- Nail nipper lever: left jaw, right handle. 10,000 a year; steam at 134 °C.
- Datum: pivot axis at mid depth; x right, y to the tips, z up; mm.
- Pivot pin: 5 bore, 90° head 6 across, flush at z 4.5.
- Opposite lever: tongue 4.38 thick, 12.6 wide, centred on z 0. It turns 17° clockwise; its corner then stops at y 10. Its shoulders pass (0, ±12.5), falling 30° toward +x.
- A plate 2.3 thick and 21.9 long covers the tongue from below, inner face at z −2.2.
- Cutting edges meet at x 0, z 4.5, from y 13.6 to 31.
- Return spring: M2 screw at (16.1, −60), on a face leaning 12.5° inward toward the front.
- Latch: bar 1.5 thick on a 1.5 pin at (11.6, −102.8); its 1.2 wire enters along x at y −86.1, to x 20.8.
- Load: 250 N at y −75, nail anywhere on the edge.

The load settles the steel. Behind the joint the handle is 5.0 × 8.8 mm, and 250 N × 59 mm puts 400 MPa there even on a full rectangle. Annealed 420 stainless would yield, so the lever is forged in 420, machined, and hardened right through.

The slot is 4.4 mm high, which gives the tongue 0.02 mm of play and leaves a 2.3 mm upper cheek. It is open from below so that a cutter reaches it. A 1 mm ledge at each end carries the plate; its corners are square, because a round root would hold the plate off its seat. The cheek's ends slant with the opposite shoulders, 0.4 mm clear.

An R5 hollow under the jaw meets the flat face at 30 degrees to form the edge, and the heel stands back 0.2 mm so that only the edges touch. The lug slot is 1.7 mm wide for the bar. Scallops 0.6 mm deep, with notches between them, give grip.

The model, in CadQuery:

```python
"""Outer lever. Left jaw, upper cheek of the box and right handle."""

from math import cos, radians, sin, tan
import cadquery as cq

tip_y, half_width, root_y = 31, 6.3, -14.5
thickness = 9
flank_y, flank_r, flank_angle = 7, 140, 5
seam_y, seam_angle, seam_gap, seam_chamfer = 12.3, 30, 0.4, 0.4
heel_r = 1.1  # inside corners at the heels and at the ends of the cheek
step_y, step_angle, step_slope = -12.4, 25, 40  # where the flat of the head drops to the handle
slot = 4.4
slot_end = 10
slot_relief = 0.4
slot_root = 0.6
root_r = 0.5
pivot_d = 5
pivot_head = 6
ledge_end = 11
hollow_y, hollow_r, hollow_fillet, edge_angle = 12.6, 5, 1, 30
slope_y, jaw_slope = 13, 25
heel_relief, heel_ramp = 0.2, 0.4  # only the edges meet; the heels stand back right up to the face
handle_rows = [(-11, -0.5, 6, 4.4), (-16, 0.3, 6.5, 4.4), (-23, 1.9, 8.6, 4.4), (-31, 5.1, 11.8, 4.3),
               (-40, 8.7, 15.5, 4.2), (-49, 12.1, 18.7, 4.2), (-58, 14.6, 21.2, 4.2), (-67, 16.5, 22.6, 4.2),
               (-76, 17.3, 23.1, 4.2), (-85, 16.5, 22.5, 4.2), (-93, 13, 20.7, 4.4), (-101, 7, 17.9, 4.9),
               (-109, 6, 13.9, 5)]
ridge, inner_round, draft = 2.9, 1.5, 7
grip_start, grip_pitch, scallops = 25.5, 9.5, 7
scallop_r, scallop_depth = 5, 0.6
notch_r, notch_lift, notch_angle = 1.8, 2.8, 47
seat_at, seat_angle, seat_length = (16.1, -60), 12.5, 8
front_r, shank_angle, shank_length, neck_r, neck_angle = 70, 22, 22.5, 20, 10
bow_r, bow_angle, lug_fillet, lug_angle, lug_r, end_r, end_angle = 60, 33, 3.5, 165, 3.8, 2.5, 55
screw_d = 2
screw_pitch = 0.4
tap_depth, drill_depth = 2.9, 4.1
hinge_x = 11.6
hinge_y = -102.8
lug_slot, lug_floor, floor_angle, saw_r, saw_end = 1.7, 4.05, 25, 12.5, 2
pin_hole = 1.55
pin_head = 2.3
wire_d = 1.2
wire_x = 15.2
wire_y = -86.1
wire_root = 20.8
wire_hole = wire_d
top = thickness / 2
tap_drill = screw_d - screw_pitch
slope = tan(radians(draft))
edge_y = hollow_y + hollow_fillet
seam_shift = seam_gap / 2 / cos(radians(seam_angle))
cheek_y = seam_y - seam_shift


def way(angle):
    """Unit vector at an angle from +x."""
    return cq.Vector(cos(radians(angle)), sin(radians(angle)), 0)


def crossing(a, a_angle, b, b_angle):
    """Where the line through a meets the line through b."""
    u, v = way(a_angle), way(b_angle)
    t = ((b[0] - a[0]) * v.y - (b[1] - a[1]) * v.x) / (u.x * v.y - u.y * v.x)
    return a[0] + t * u.x, a[1] + t * u.y


def run(sketch, heading, moves):
    """Draw tangent edges: a number is a straight, a pair is a radius and a turn to the left."""
    for move in moves:
        if isinstance(move, tuple):
            r, turn = move
            chord = 2 * r * sin(radians(abs(turn) / 2))
            sketch = sketch.tangentArcPoint(way(heading + turn / 2) * chord, relative=True)
            heading += turn
        else:
            sketch = sketch.polarLine(move, heading)
    return sketch


def plan():
    """Machined outline of the lever with its jaw on the left. The joint ends in a slant at the front and the rear."""
    sketch = cq.Workplane("XY", origin=(0, 0, -thickness)).moveTo(*seat_at)
    sketch = run(sketch, seat_angle - 90, [seat_length / 2, (bow_r, -bow_angle),
                                           (lug_fillet, 90 + bow_angle - seat_angle - lug_angle),
                                           (lug_r, lug_angle), (end_r, end_angle), 20])
    end = sketch.val().endPoint()
    sketch = run(sketch.moveTo(*seat_at), 90 + seat_angle,
                 [seat_length / 2, (front_r, shank_angle - seat_angle), shank_length,
                  (neck_r, neck_angle - shank_angle)])
    neck = sketch.val().endPoint()
    throat = crossing((neck.x, neck.y), 90 + neck_angle, (0, -cheek_y), -seam_angle)
    heel = crossing((-heel_relief, 0), 90, (0, cheek_y), -seam_angle)
    ramp_end = (-heel_relief, edge_y - heel_ramp)
    sketch = (
        sketch.lineTo(*throat)
        .lineTo(*crossing(throat, -seam_angle, (-half_width, 0), 90))
        .lineTo(-half_width, flank_y)
    )
    sketch = (
        run(sketch, 90, [(flank_r, -flank_angle)])
        .tangentArcPoint((0, tip_y), relative=False)
        .lineTo(0, edge_y)
        .lineTo(*ramp_end)
        .lineTo(*heel)
        .lineTo(*crossing(heel, -seam_angle, (half_width, 0), 90))
        .lineTo(half_width, root_y)
        .lineTo(end.x, root_y)
        .lineTo(end.x, end.y)
        .wire()
    )
    corners = [cq.selectors.NearestToPointSelector((x, y, 0)) for x, y in (heel, throat, ramp_end)]
    return sketch.extrude(2 * thickness).edges(corners[0] + corners[1] + corners[2]).fillet(heel_r)


def waisted(waist, rim, flare):
    """A round body through the lever's depth that flares toward both faces."""
    middle = [(waist, z) for z in sorted({flare - top, top - flare})]
    return (
        cq.Workplane("XZ")
        .polyline([(0, -top), (rim, -top), *middle, (rim, top), (0, top)])
        .close()
        .revolve(360, (0, 0, 0), (0, 1, 0))
    )


def rivet(d, head):
    """A shank with a 90 degree countersunk head in each face."""
    return waisted(d / 2, head / 2, (head - d) / 2)


def handle_section(y, inner, crest, h):
    """Rounded section of the handle: one smooth curve above the middle and one below."""
    edges = []
    for z in (h, -h):
        for points in (
            [(crest, 0), (crest - slope * h / 2, z / 2), (crest - ridge / 2, z), (crest - ridge, z)],
            [(crest - ridge, z), (inner + inner_round, z), (inner + slope * h, z * 0.8), (inner, 0)],
        ):
            edges.append(cq.Edge.makeBezier([cq.Vector(px, y, pz) for px, pz in points]))
    # clean() joins the two tangent curves of each half, so that the loft has no seam along the ridge
    return cq.Face.makeFromWires(cq.Wire.combine(edges)[0]).clean().outerWire()


def handle():
    """The right handle as forged: a rounded bar with scallops across its crest and notches along both edges."""
    bar = cq.Workplane(obj=cq.Solid.makeLoft([handle_section(*row) for row in handle_rows]))
    line = cq.Edge.makeSpline([cq.Vector(crest, y, 0) for y, _, crest, _ in handle_rows])
    places = []
    for k in range(2 * scallops - 1):
        u = (grip_start + k * grip_pitch / 2) / line.Length()
        tangent = line.tangentAt(u)
        places.append(cq.Location(cq.Plane(line.positionAt(u), xDir=(-tangent.y, tangent.x, 0), normal=(0, 0, 1))))
    scallop = waisted(scallop_r, scallop_r + slope * top, top).translate((scallop_r - scallop_depth, 0, 0))
    for place in places[::2]:
        bar = bar.cut(scallop.val().moved(place))
    notch = (
        cq.Workplane("YZ", origin=(-thickness, 0, notch_lift))
        .circle(notch_r)
        .extrude(2 * thickness)
        .rotate((0, 0, 0), (0, 1, 0), notch_angle)
    )
    for place in places[1::2]:
        for flip in (0, 180):
            bar = bar.cut(notch.rotate((0, 0, 0), (1, 0, 0), flip).val().moved(place))
    return bar


def recess(width, length, floor):
    """What a cutter with round corners leaves under a level floor."""
    return (
        cq.Workplane("XY", origin=(0, 0, floor - thickness))
        .box(width, length, thickness, centered=(True, True, False))
        .faces(">Z")
        .edges()
        .fillet(root_r)
    )


head = cq.Workplane("XY").box(2 * half_width, 2 * tip_y, thickness)
for side in (1, -1):
    normal = way(step_angle - 90) * sin(radians(step_slope)) + cq.Vector(0, 0, side * cos(radians(step_slope)))
    step = cq.Workplane(cq.Plane((half_width, step_y, side * top), normal=normal))
    head = head.cut(step.rect(4 * tip_y, 4 * tip_y).extrude(2 * tip_y))

part = (
    handle()
    .intersect(cq.Workplane("XY").box(2 * tip_y, 8 * tip_y, thickness))  # the lug is faced level with the head
    .union(head)
    .intersect(plan())
)

# Slope under the jaw, and the hollow whose ground roof is the edge's bevel
jaw_wedge = (
    cq.Workplane("YZ", origin=(-half_width, 0, 0))
    .polyline([(slope_y, -top), (tip_y, -top), crossing((slope_y, -top), jaw_slope, (tip_y, 0), 90)])
    .close()
    .extrude(2 * half_width)
)
hollow_centre = cq.Vector(0, top, 0) + way(edge_angle - 90) * hollow_r
hollow = (
    cq.Workplane("XZ", origin=(0, hollow_y, 0))
    .moveTo(hollow_centre.x + hollow_r, hollow_centre.y)
    .threePointArc((hollow_centre.x, hollow_centre.y + hollow_r), (hollow_centre.x - hollow_r, hollow_centre.y))
    .lineTo(hollow_centre.x - hollow_r, hollow_centre.y - thickness)
    .lineTo(hollow_centre.x + hollow_r, hollow_centre.y - thickness)
    .close()
    .extrude(-tip_y)
    .faces("<Y")
    .edges()
    .fillet(hollow_fillet)
)
part = part.cut(jaw_wedge).cut(hollow)

# Sawn slot and pin hole of the lug
saw_cut = (
    # the slot's floor leans with the handle's back
    cq.Workplane(cq.Plane((hinge_x, hinge_y, -lug_slot / 2), xDir=way(-floor_angle), normal=(0, 0, 1)))
    .center(lug_floor - saw_r, -saw_r)
    .slot2D(2 * (saw_end + saw_r) + 2 * saw_r, 2 * saw_r, 90)
    .extrude(lug_slot)
)
part = part.cut(saw_cut).cut(rivet(pin_hole, pin_head).translate((hinge_x, hinge_y, 0)))

# Blind M2 thread for the leaf
seat = cq.Workplane(cq.Plane((*seat_at, 0), normal=way(seat_angle)))
part = part.cut(seat.circle(screw_d / 2).extrude(tap_depth))
part = part.cut(seat.circle(tap_drill / 2).extrude(drill_depth))

# A V in each face along the two seams that cross the middle line at +y and -y
seam_start = cq.Vector(0, cheek_y, 0) + way(-seam_angle) * (heel_r / 2)
grooves = (
    cq.Workplane(cq.Plane(seam_start, xDir=way(90 - seam_angle), normal=way(-seam_angle)))
    .pushPoints([(0, top), (0, -top)])
    .polygon(4, 2 * seam_chamfer)
    .extrude(2 * half_width)
)
part = part.cut(grooves).cut(grooves.rotate((0, 0, 0), (0, 0, 1), 180))

# Slot of the box, open past the jaw's heel and the handle's root
part = part.cut(recess(2 * thickness, 2 * slot_end, slot / 2))
for x, y in [(thickness / 2 - slot_relief, slot_end), (slot_root - thickness / 2, -slot_end)]:
    part = part.cut(recess(thickness, 2 * slot_end, slot / 2).translate((x, y, 0)))

# A square-cornered ledge at each end of the slot sets the plate's height and backs its weld
part = part.cut(
    cq.Workplane("XY", origin=(0, 0, -slot / 2)).rect(2 * thickness, 2 * ledge_end).extrude(-top)
)
part = part.cut(rivet(pivot_d, pivot_head))

# Socket of the latch spring, which the bar's heel holds in it
part = part.cut(
    cq.Workplane("YZ", origin=(wire_x, wire_y, 0)).circle(wire_hole / 2).extrude(wire_root - wire_x)
)

result = part
```
